A robot's helmet is cut off flat on top, where three screws hold it, and this part hides them and completes the round shape. The helmet is an ellipse turned about a level cross axis, 294 mm wide and 122 mm in radius. Its flat is 95 mm above that axis and measures about 184 x 153 mm. It has two 7.5 mm holes, 55 mm to either side of the middle. Screw heads stand about 2 mm above the flat. Technicians take the part off to reach them, and a visitor's hand may press on it with 100 N. Yearly need is 1,000.

To look like one body, the cap's outside is the helmet's own ellipse carried on above the flat, 27 mm high in the middle. It is an ABS moulding with a 2.5 mm wall. The hollow underneath clears the screw heads, and a hand's load goes through the domed wall to the rim on the flat.

The rim measures 181 x 151 mm, slightly inside the edge of the flat. Cut there, it ends in an upright edge 1 mm high, which fills and wears better than a feather edge.

Two 7 mm pegs reach 5 mm below the rim into the helmet's holes and stop the cap from turning or sliding. They are cored 5 mm at the free end, which leaves a wall of 1.0 mm there and 1.4 mm where they meet the 2.5 mm dome. Above about 60% of the dome's wall, or 1.5 mm, a mark can sink into the visible top: a 3.8 mm core would leave 2.0 mm, 80% of it. Nothing pulls the cap upward, so double-sided tape holds it and lets it peel off for service.

The model, in CadQuery:

```python
"""Crown cap."""

import math
import cadquery as cq

THIN = 2.5  # head, neck and arm mouldings
HELMET_W = 294
HELMET_R = 122
CROWN_Z = 95
CROWN_PEGS, CROWN_PEG_D = [(-55, 0), (55, 0)], 7


def tan(degrees):
    return math.tan(math.radians(degrees))


def taper(at, d, length, draft):
    """A drafted round body that is d across at its start and widens upwards."""
    return cq.Workplane(obj=cq.Solid.makeCone(d / 2, d / 2 + length * tan(draft), length, cq.Vector(*at)))


def boss(at, size, length):
    """A round peg from its free end to the wall behind it, cored for its whole length."""
    return taper(at, size[0], length, 0.6).cut(taper(at, size[1], length, -0.6))


def oval_point(half_w, half_d, inset, degrees):
    """A point of an ellipse, moved inwards along its normal."""
    c, s = math.cos(math.radians(degrees)), math.sin(math.radians(degrees))
    nx, ny = c / half_w, s / half_d
    n = math.hypot(nx, ny)
    return half_w * c - inset * nx / n, half_d * s - inset * ny / n


def crown_body(inset):
    """The upper half of an ellipse turned about the pitch axis."""
    points = [oval_point(HELMET_W / 2, HELMET_R, inset, a) for a in range(0, 181, 6)]
    return (
        cq.Workplane("XY")
        .spline(points, tangents=[(0, 1), (0, -1)])
        .close()
        .revolve(180, (0, 0, 0), (1, 0, 0))
    )


rim = math.sqrt(1 - ((CROWN_Z + 1) / HELMET_R) ** 2)
cap = (
    cq.Workplane("XY", origin=(0, 0, CROWN_Z))
    .ellipse(rim * HELMET_W / 2, rim * HELMET_R)
    .extrude(HELMET_R)
    .intersect(crown_body(0))
    .cut(crown_body(THIN))
)
for x, y in CROWN_PEGS:
    peg = boss((x, y, CROWN_Z - 5), (CROWN_PEG_D, 5), 28)  # cored wide against sink marks
    cap = cap.union(peg.intersect(crown_body(THIN / 2)))

result = cap
```
